A small submerged boat is heavy at the stern, and we balance it with ballast in the belly of its flooded nose. You're designing that ballast piece; five identical ones make a set, and we build one set a year.

Datum is the nose's axis. The pieces lie on a saddle of 40.8 mm radius, stacked along the axis on one M6 bolt that runs 30 mm below it. Supports for foam begin 17.8 mm below the axis, so nothing may stand higher. The five share 32 mm of the bolt's length and must weigh at least 250 g together. The lower they lie, the steadier the boat.

They stay wet for hours and are handled when the trim is changed. The saddle carries the weight; the bolt only keeps the stack together.

The room is a segment of a circle, low in the nose, and I fill it: 40.8 mm radius to lie on the saddle, with a flat top 18 mm below the axis, just under the foam's supports. That leaves about 1,160 mm² after the bolt hole.

Stainless 316 stands the water without a coating. At 6 mm thick a piece weighs 1,160 x 6 x 0.008 = 56 g, so five give 278 g in 30 mm of bolt. Aluminium in the same room would give under 100 g.

A flat segment can be laser-cut from plate, with no machining. The hole is 6.6 mm, so the piece slips over the M6 bolt while the saddle locates it, and at least 7 mm of steel remains round it. The two upper corners would be sharp points, so they are rounded to 1.5 mm, and tumbling takes off the burr.

The model, in CadQuery:

```python
"""Trim weight. The nose's axis is Z, and Y is up: the heights named _Z are set along Y."""

import cadquery as cq

M6_CLEAR = 6.6
NOSE_D = 94
WEIGHT_R = 40.8
WEIGHT_TOP_Z = -18
WEIGHT_BOLT_Z = -30
WEIGHT = 6
thickness = WEIGHT

segment = (
    cq.Workplane("XY")
    .circle(WEIGHT_R)
    .extrude(thickness)
    .moveTo(0, WEIGHT_TOP_Z + NOSE_D / 2)
    .rect(NOSE_D, NOSE_D)
    .cutThruAll()
    .edges("|Z")
    .fillet(1.5)
    .moveTo(0, WEIGHT_BOLT_Z)
    .circle(M6_CLEAR / 2)
    .cutThruAll()
)

result = segment
```
